Cooling air leaves our RF match box through its left side, and the RF must stay in. Design that side panel. Two fans opposite push about 40 m³/h of room air across hot parts between y 35 and 210.

Measure y from the front face, z from the box's underside, and depth inward from the side edge of the front plate. This plate is 10 mm thick and fills z 2 to 102. Its edge has M3 threads at (y,z) (5,7.5), (5,53) and (5,92.5). The rear wall has one in the same plane at (222,92.5).

The floor's top is at z 2 and the lid's underside at z 102. M3 screws come up through the floor and down through the lid at depth 6, y 68, 141 and 220. A 3 mm locking pin drops from the lid at depth 6, y 105. The floor starts to curve up into the rear wall at y 225.5. This wall's outer face is at y 229.5, and down to depth 16 its top edge is at z 99.7 or lower.

Yearly need: 300.

Screws arrive from the side, from above and from below, so the panel is a channel: a flat web with a 14 mm flange at top and bottom. It is turret punched and folded from 2 mm 5052-H32, then painted with bare seams.

The flanges start at y 20, clear of the front plate, with 2 mm relief slots at the bends. The lower one ends at y 225.5, where the floor begins to curve. Each flange has three 4.2 mm holes for clinched M3 nuts, because 2 mm sheet holds only four turns of thread. A 5.3 mm hole in the top flange takes the lid's pin, so the panel cannot come off first.

The web has 548 vents of 3.2 mm, 44 cm² in all. At 40 m³/h the air leaves at 0.0111/0.0044 = 2.5 m/s, which costs the fans little pressure. The holes are minute against the 22 m wavelength, and their 4.8 mm pitch leaves 1.6 mm webs along each row.

The model, in build123d:

```python
"""Vent panel. x runs inward from its outer face, so the brief's depth is x - 2; y and z are as in the brief."""

from build123d import *

WIDTH, LENGTH, HEIGHT = 200, 230, 104
SHEET, BEND_R, FLANGE, RELIEF = 2, 2, 14, 2
BEND = SHEET + BEND_R
TOP = HEIGHT - SHEET
FLANGE_FROM, FOOT_TO = 20, 225.5  # the side panels' flanges along y
TAB_Z = 92.5
TAB_Y = 222
EDGE_X = 92
EDGE_YS = (68, 141, 220)
PLATE = 10
SIDE_SCREWS = [(PLATE / 2, 7.5), (PLATE / 2, TAB_Z), (TAB_Y, TAB_Z)]
SIDE_BOND = (PLATE / 2, 53)
LID_PINS = [(x, 105) for x in (EDGE_X, -EDGE_X)]  # they lock the side panels until the interlocked lid is off
SINK = 6
SINK_M4 = 8
CLEAR = {2: 2.4, 3: 3.4, 4: 4.5, 5: 5.3}
CLINCH = {3: 4.2, 4: 5.4, 5: 6.4}
VENT_D, VENT_PITCH = 3.2, 4.8


def vent_rows(u, v, counts):
    return [((u - (n - 1) * VENT_PITCH / 2, v + (k - len(counts) // 2) * VENT_PITCH), n) for k, n in enumerate(counts)]


EXHAUST_VENTS = vent_rows(120, 52, (37, 36) * 7 + (37,))
X, Y, Z = Vector(1, 0, 0), Vector(0, 1, 0), Vector(0, 0, 1)
DOWN = (Align.CENTER, Align.CENTER, Align.MAX)


def at(point, axis, x_dir=None):
    return Plane(origin=point, x_dir=x_dir, z_dir=axis).location


def on_x(places, x, way):
    return [at((x, y, z), X * way, Y) for y, z in places]


def on_z(places, z, way=1):
    return [at((x, y, z), Z * way, X) for x, y in places]


def drilled(places, d, depth):
    with Locations(*places):
        Cylinder(d / 2, depth, align=DOWN, mode=Mode.SUBTRACT)


def countersunk(places, depth, d=CLEAR[3], sink=SINK):
    drilled(places, d, depth)
    with Locations(*places):
        Cone(d / 2, sink / 2, (sink - d) / 2, align=DOWN, mode=Mode.SUBTRACT)


def block(xs, ys, zs, mode=Mode.ADD):
    with Locations(tuple(sum(span) / 2 for span in (xs, ys, zs))):
        Box(*(abs(b - a) for a, b in (xs, ys, zs)), mode=mode)


def vent_holes(rows, mode=Mode.ADD):
    with Locations(*[(u + k * VENT_PITCH, v) for (u, v), n in rows for k in range(n)]):
        Circle(VENT_D / 2, mode=mode)


def rounded(*corners):
    """An outline from corners (x, y, radius)."""
    with BuildSketch(mode=Mode.PRIVATE) as outline:
        Polygon(*[c[:2] for c in corners], align=None)
        for x, y, radius in corners:
            if radius:
                fillet(outline.vertices().sort_by_distance((x, y, 0))[0], radius)
    return outline.sketch


way = -1
vents = EXHAUST_VENTS
fan_screws = ()

tip, inner = -way * FLANGE, -way * SHEET
with BuildPart() as panel:
    with BuildSketch(Plane.XZ.offset(-FLANGE_FROM)):
        add(rounded((tip, SHEET, 0), (0, SHEET, BEND), (0, TOP, BEND), (tip, TOP, 0), (tip, TOP - SHEET, 0),
                    (inner, TOP - SHEET, BEND_R), (inner, 2 * SHEET, BEND_R), (tip, 2 * SHEET, 0)))
    extrude(amount=LENGTH - FLANGE_FROM, dir=Y)
    block((inner, 0), (0, FLANGE_FROM - RELIEF), (SHEET, TOP))
    block((inner, 0), (0, FLANGE_FROM), (1.5 * SHEET + BEND, TOP - BEND - SHEET / 2))
    block((tip, 0), (FOOT_TO, LENGTH), (0, SHEET + BEND), Mode.SUBTRACT)
    nuts = [(way * (EDGE_X - WIDTH / 2), y) for y in EDGE_YS]
    drilled(on_z(nuts, TOP) + on_z(nuts, SHEET, -1), CLINCH[3], SHEET)
    drilled(on_z([(nuts[0][0], LID_PINS[0][1])], TOP), CLEAR[5], SHEET)
    countersunk(on_x(SIDE_SCREWS, 0, way), SHEET)
    if fan_screws:
        countersunk(on_x(fan_screws, 0, way), SHEET, CLEAR[4], SINK_M4)
    drilled(on_x([SIDE_BOND], 0, way), CLEAR[3], SHEET)
    with BuildSketch(Plane.YZ):
        vent_holes(vents)
    extrude(amount=inner, mode=Mode.SUBTRACT)

result = panel.part
```
